Thick plastic sinks and cools slowly, so the peg of a mannequin head holder is moulded in two shots, and this is the inner one, hidden for life. The finished outside, measured from the ball's centre, is a 30 mm ball, a 14 mm stem leaving it at 13 mm, a cone widening to 25 mm at 42 mm, and a taper down to 20.5 mm at 98 mm. Flutes cut up to 1.9 mm into the taper. The outer shot must cover this piece evenly and grip it without glue, under 4.7 N m of bending at the stem. In the second mould, 1.5 mm pins press on it from two opposite sides, at 30 and 74 mm, and it can stand on a larger pin through the ball's foot. Both moulds split lengthwise. Quantity: 50,000 a year.

The outline follows the finished peg 4 mm inside it, which gives the outer shot one even thickness and leaves about 2 mm under the flutes. Using PA6-GF30, a stiff plastic that stands the heat and pressure of a second shot, it is injection moulded in a tool split lengthwise.

A solid core would only move the thick section inwards. So 14 slots a side, at 5.5 mm pitch, cut it down to ribs about 2.75 mm thick on a 2.5 mm middle web. The slots open towards the two mould halves and draw without slides. The outer shot flows into them and is keyed along nearly the whole taper. The steadying pins at 30 and 74 mm each land on a rib.

The ball end is bored 10.6 mm wide from below, up to 8 mm above centre. That thins the ball and gives the standing pin its seat.

The model, in CadQuery:

```python
"""Peg core."""

import math
import cadquery as cq

DRAFT = 1
BALL_R, STEM_R, TAPER_R, TAPER_H = 15, 7, 12.5, 42
TOP_R = 10.25
TOP_H = 98
BALL_FOOT, BORE_R, BORE_TOP = -13.2, 5.3, 8  # the finished ball is cut flat at BALL_FOOT, and the bore starts there
PIN_HEIGHTS = (30, 74)
SKIN, CORE_WEB, CORE_SLOTS, CORE_PITCH = 4, 2.5, 14, 5.5
ROUND = 1


def ball_bore():
    """The hollow in the ball, by which the core stands on a pin in the peg's mould."""
    return (
        cq.Workplane("XY", origin=(0, 0, BALL_FOOT))
        .circle(BORE_R)
        .extrude(BORE_TOP - BALL_FOOT, taper=DRAFT)
        .edges(">Z")
        .fillet(2)
    )


ball_r, stem_r, top = BALL_R - SKIN, STEM_R - SKIN, (TOP_R - SKIN, TOP_H - SKIN)

# centre of the round between ball and stem
neck_x = stem_r + ROUND
neck_z = math.sqrt((ball_r + ROUND) ** 2 - neck_x**2)
on_ball = ball_r / (ball_r + ROUND)

core = (
    cq.Workplane("XZ")
    .moveTo(0, -ball_r)
    .threePointArc((ball_r, 0), (neck_x * on_ball, neck_z * on_ball))
    .tangentArcPoint((stem_r, neck_z), relative=False)
    .lineTo(stem_r, BALL_R)
    .lineTo(TAPER_R - SKIN, TAPER_H)
    .lineTo(*top)
    .lineTo(0, top[1])
    .close()
    .revolve(360, (0, 0, 0), (0, 1, 0))
    .edges(">Z")
    .fillet(ROUND)
)

slots = (
    cq.Workplane("XZ", origin=(0, -CORE_WEB / 2, sum(PIN_HEIGHTS) / 2))
    .rarray(1, CORE_PITCH, 1, CORE_SLOTS)
    .rect(2 * TAPER_R, CORE_PITCH / 2)
    .extrude(TAPER_R, taper=-DRAFT)
)

result = core.cut(slots).cut(slots.mirror("XZ")).cut(ball_bore())
```
